- Lower finger of a small gripper for flat parts. It may touch a part only on a strip 5 mm wide; features beside the strip stand 1 mm proud.
- Datum: body front face and piston axis, with the jaws 0.4 mm each short of closed.
- The jaw's arm is 5.7 mm wide and ends 19.9 mm ahead. Its seating face is 5.3 mm below the axis, and the arm is 4 mm thick.
- Through the arm: two #3-48 × 5/16 screws, 9 and 17.4 mm ahead, and a 3/32 × 5/16 inch dowel at 13.2 mm, which slides in the arm.
- The opposite finger has a flat face 1 mm above the axis. The two must just meet when closed.
- The housing ends 5.1 mm ahead; contact must lie at least 20 mm beyond that.
- Grip up to 39 N. 1,500 a year.

Contact wear at the tip decides the steel: O1, milled, with the tip hardened and ground, then blackened.

The finger is a bar 25.2 × 10 × 5.7 mm, from 6 to 31.2 mm ahead, with its inner face 1 mm below the axis. A pad 4 mm long and 1.2 mm high starts 0.9 mm behind the tip. It fits the strip, clears the features, and closes the remaining 0.8 mm gap exactly as each jaw moves 0.4 mm. Its rear edge lies 21.2 mm beyond the housing.

A pocket 5.8 mm wide and 1.4 mm deep fits over the arm and keeps the finger straight. Above it, 4.3 mm of steel holds the pressed dowel and 3.9 mm of screw thread, about 1.6 diameters. At the arm's end the floor alone sees 39 × 8.4 / 30.8 = 11 MPa.

One tip corner is bevelled 2.6 mm.

The model, in FreeCAD:

```python
"""Lower finger."""

import math

import FreeCAD as App
import Part
from FreeCAD import Vector

TO_CLOSED = 0.4
FINGER_SCREW_D = 2.51  # #3-48
DOWEL_D = 2.38
JAW_H = 18.6
TANG_W = 5.7
TANG_T = 4
TANG_Z = JAW_H / 2 - TANG_T
DOWEL_X, FINGER_SCREW_PITCH = -13.2, 8.4
DOWEL_PRESS_D = DOWEL_D - 0.02
FINGER_TIP_X, FINGER_REAR_X, FINGER_W, FINGER_EDGE = -31.2, -6, 10, 0.2
FINGER_INNER_Z, FINGER_OUTER_Z, FINGER_CORNER_R = 1, 6.7, 0.4
LOWER_BEVEL = 2.6
POCKET_W, POCKET_END_X, POCKET_R = TANG_W + 0.1, -22.3, 1.9  # it ends in two round lobes
POCKET_FLARE = 0.3
PAD_SETBACK, PAD_L = 0.9, 4
PAD_H = 2 * (FINGER_INNER_Z - TO_CLOSED)  # it meets the upper finger when the jaws are closed
FINGER_SCREW_XS = [DOWEL_X + side * FINGER_SCREW_PITCH / 2 for side in (1, -1)]

outer, inner = -FINGER_OUTER_Z, -FINGER_INNER_Z
thickness = inner - outer

outline = Part.makePolygon([
    Vector(FINGER_TIP_X, -FINGER_W / 2, outer),
    Vector(FINGER_REAR_X, -FINGER_W / 2, outer),
    Vector(FINGER_REAR_X, FINGER_W / 2, outer),
    Vector(FINGER_TIP_X + LOWER_BEVEL, FINGER_W / 2, outer),
    Vector(FINGER_TIP_X, FINGER_W / 2 - LOWER_BEVEL, outer),
    Vector(FINGER_TIP_X, -FINGER_W / 2, outer),
])
blank = Part.Face(outline).extrude(Vector(0, 0, thickness))
blank = blank.makeFillet(FINGER_CORNER_R, [e for e in blank.Edges if e.BoundBox.ZLength > thickness / 2])
part = blank.makeChamfer(FINGER_EDGE, [e for e in blank.Edges if e.CenterOfMass.z < outer + 0.01])

# The pad follows the outline of the finger
pad = Part.makeBox(PAD_L, FINGER_W, PAD_H, Vector(FINGER_TIP_X + PAD_SETBACK, -FINGER_W / 2, inner))
pad = pad.common(blank.translated(Vector(0, 0, thickness)))
part = part.fuse(pad).removeSplitter()

# Pocket for the tang, open to the rear with a flared mouth
lobe_x, lobe_y = POCKET_END_X + POCKET_R, POCKET_W / 2 - POCKET_R
overrun = 1  # the flare runs on past the rear face
cusp = Vector(lobe_x - math.sqrt(POCKET_R**2 - lobe_y**2), 0, outer)
lobe_starts, flare_starts, flare_ends = [
    [Vector(x, side * y, outer) for side in (1, -1)]
    for x, y in (
        (lobe_x, POCKET_W / 2),
        (FINGER_REAR_X - POCKET_FLARE, POCKET_W / 2),
        (FINGER_REAR_X + overrun, POCKET_W / 2 + POCKET_FLARE + overrun),
    )
]
pocket = Part.Wire([
    Part.LineSegment(flare_ends[0], flare_starts[0]).toShape(),
    Part.LineSegment(flare_starts[0], lobe_starts[0]).toShape(),
    Part.Arc(lobe_starts[0], Vector(POCKET_END_X, lobe_y, outer), cusp).toShape(),
    Part.Arc(cusp, Vector(POCKET_END_X, -lobe_y, outer), lobe_starts[1]).toShape(),
    Part.LineSegment(lobe_starts[1], flare_starts[1]).toShape(),
    Part.LineSegment(flare_starts[1], flare_ends[1]).toShape(),
    Part.LineSegment(flare_ends[1], flare_ends[0]).toShape(),
])
part = part.cut(Part.Face(pocket).extrude(Vector(0, 0, FINGER_OUTER_Z - TANG_Z)))

for x in FINGER_SCREW_XS:
    part = part.cut(Part.makeCylinder(FINGER_SCREW_D / 2, thickness + 2, Vector(x, 0, outer - 1)))
part = part.cut(Part.makeCylinder(DOWEL_PRESS_D / 2, thickness + 2, Vector(DOWEL_X, 0, outer - 1)))

result = part.removeSplitter()
Part.show(result)
```
